Two leads, 2.8 and 1.8 mm thick, enter a robot's wrist motor housing through its rear cap. The housing is a tube 50 mm outside with a drawn 46 mm bore; its end face is the datum. The leads pass a rubber grommet on the axis, made for a 12 mm hole in a 1.5 mm panel, with a 16 mm flange. Inside, the motor's terminals end 10 mm from the datum, 14 mm off the axis, and the thinner lead has to spread out to 22 mm from the axis beyond them. Cap and tube come off as one, so they need never part. The place is outdoors, rated IP54, with no load but the leads' light pull. Make three a year.

The grommet decides the end wall: it grips a 1.5 mm panel, so the wall is 1.5 mm thick with a 12 mm hole in its middle. A disc that thin could not be fixed to the tube by itself, so it carries a spigot behind it, and both are turned from one piece of 6061 bar.

The spigot is 45.8 mm across. The 0.1 mm left all round in the drawn bore is filled with adhesive, which holds and seals without screws. It is 7 mm long, which gives the glue a good area and still ends 3 mm short of the motor's terminals.

Inside, the spigot is bored to 42 mm right up to the end wall. That leaves 1.9 mm of wall and gives the leads room to bend outward as soon as they leave the grommet. The disc matches the tube's 50 mm outside, so nothing stands out.

The model, in FreeCAD:

```python
"""Wrist cap."""

import FreeCAD as App
import Part
from FreeCAD import Vector

RAW_FIT = 0.2

SHEET = 1.5
GROMMET = (12, 8, 16, 2)
TUBE_D, TUBE_WALL = 50, 2
TUBE_BORE = TUBE_D - 2 * TUBE_WALL

lead = 0.3
top = 7
flange_r = TUBE_D / 2
plug_r = (TUBE_BORE - RAW_FIT) / 2
hole_r = GROMMET[0] / 2
bore_r = 42 / 2

# half section (r, z): up the bore, then down the outside
points = [
    (hole_r + lead, -SHEET),
    (hole_r, -SHEET + lead),
    (hole_r, -lead),
    (hole_r + lead, 0),
    (bore_r, 0),
    (bore_r, top - lead),
    (bore_r + lead, top),
    (plug_r - lead, top),
    (plug_r, top - lead),
    (plug_r, 0),
    (flange_r - lead, 0),
    (flange_r, -lead),
    (flange_r, -SHEET + lead),
    (flange_r - lead, -SHEET),
]
outline = Part.makePolygon([Vector(r, 0, z) for r, z in points + points[:1]])
half_section = Part.Face(outline)

result = half_section.revolve(Vector(0, 0, 0), Vector(0, 0, 1), 360)
Part.show(result)
```
